On top of a robot's column a touch screen in a plastic bezel must be held at 51 degrees from level, and people lean on its lower edge, 138 mm down the slope, with up to 100 N. The datum is the front plane of two aluminium uprights, 33 mm to each side of the middle, at their top ends: M5 holes lie 15 and 40 mm below it and M4 screws to the shell pass at 60 mm below. The bezel's underside cuts that plane 92 mm above the datum and slopes down to the front, with M4 inserts at ±124 mm, 32 and 58 mm down the slope. A circuit board with holes 90 x 46 mm apart is to sit centred 43 mm above the datum, facing the rear, and the leads of a stop button in front pass back between the uprights. The yearly need is 600.

Everything hangs on one fold. A leg lies on the uprights and rises past them, and a plate folds forward and down under the bezel, at 39 degrees to the leg. It is laser cut and bent from 3 mm mild steel, then zinc plated.

The fold is the weak section. A push at the screen's lower edge acts about 134 mm from it: 100 x 134 / (116 x 3² / 6) = 77 MPa, a third of yield. The leg is therefore 116 mm wide, which also takes the board's 90 mm hole spacing. The plate widens to 266 mm only where it must reach the bezel's inserts. A 90 x 28 mm slot is cut in its middle.

A slot 26 mm wide runs up the leg from its lower end to the datum and lets the button's leads through. The board's holes are tapped M3 in the leg, and the other holes are clearance holes.

The part in build123d (millimetres):

```python
"""Head bracket. Its origin lies in the middle, 92 above the datum, where the bezel's underside cuts the uprights' front plane.
z = 0 is that underside, and y runs up its slope: the plate lies under z = 0, and the leg hangs down the front of the uprights.
The heights among the sizes below are from the floor; the uprights end at SPINE_TOP."""

import math
from build123d import *

PARTING_Y = -310
HEAD_TILT, HEAD_Z = 51, 1192  # the bezel's underside cuts the uprights' front plane, y = PARTING_Y, at this height
CHIN_Z = 1040
SPINE_X = 33
SPINE_TOP = 1100
HEAD_BRACKET_T, HEAD_PLATE, HEAD_LEG_W, HEAD_LEG_Z, HEAD_SCREW_ZS = 3, (266, 76, 22), 116, 1028, (1060, 1085)
BEZEL_SCREWS = [(side * 124, v) for side in (1, -1) for v in (-32, -58)]
HMI_Z = 1143
HMI_HOLES = (90, 46)
CLEAR = {3: 3.4, 4: 4.5, 5: 5.5, 6: 6.6, 8: 9}  # clearance holes by screw size


def strip(points, thickness):
    """The side view (y, z) of bent sheet, from the corners of its middle line; the inside radius is one thickness."""
    with BuildSketch(Plane.YZ) as side:
        with BuildLine():
            FilletPolyline(*points, radius=1.5 * thickness)
        trace(line_width=thickness)
    return side.sketch


def four(x, y):
    """Left lower, left upper, right lower, right upper."""
    return [(x, -y), (x, y), (-x, -y), (-x, y)]


def grid(size, at=(0, 0)):
    return [(at[0] + x, at[1] + y) for x, y in four(size[0] / 2, size[1] / 2)]


FRONTWARD = Rot(90, 0, 0)
HEAD = Location((0, PARTING_Y, HEAD_Z), (HEAD_TILT, 0, 0))

half, tilt = HEAD_BRACKET_T / 2, math.radians(HEAD_TILT)
knee = (-half * (1 + math.sin(tilt)) / math.cos(tilt), -half)
leg = HEAD.inverse() * Pos(0, PARTING_Y - half, 0)
toe = (leg * Pos(0, 0, HEAD_LEG_Z)).position
with BuildPart() as bracket:
    extrude(strip([(-HEAD_PLATE[1], -half), knee, (toe.Y, toe.Z)], HEAD_BRACKET_T), HEAD_LEG_W / 2, both=True)
    with BuildSketch():
        with Locations((0, -HEAD_PLATE[1])):
            RectangleRounded(HEAD_PLATE[0], HEAD_PLATE[1] - HEAD_PLATE[2], 6, align=(Align.CENTER, Align.MIN))
    extrude(amount=-HEAD_BRACKET_T)
    with BuildSketch():
        with Locations((0, -48)):
            SlotOverall(90, 28)
        with Locations(*BEZEL_SCREWS):
            Circle(CLEAR[4] / 2)
    extrude(amount=-HEAD_BRACKET_T, mode=Mode.SUBTRACT)
    with BuildSketch(Plane(leg * FRONTWARD)):
        with Locations(*[(side * SPINE_X, z) for side in (1, -1) for z in HEAD_SCREW_ZS]):
            Circle(CLEAR[5] / 2)
        with Locations(*grid(HMI_HOLES, (0, HMI_Z))):
            Circle(3 / 2)
        with Locations((SPINE_X, CHIN_Z), (-SPINE_X, CHIN_Z)):
            Circle(CLEAR[4] / 2)
        with Locations((0, HEAD_LEG_Z)):
            SlotOverall(2 * (SPINE_TOP - HEAD_LEG_Z), 26, rotation=90)
    extrude(amount=HEAD_BRACKET_T, both=True, mode=Mode.SUBTRACT)

result = bracket.part
```
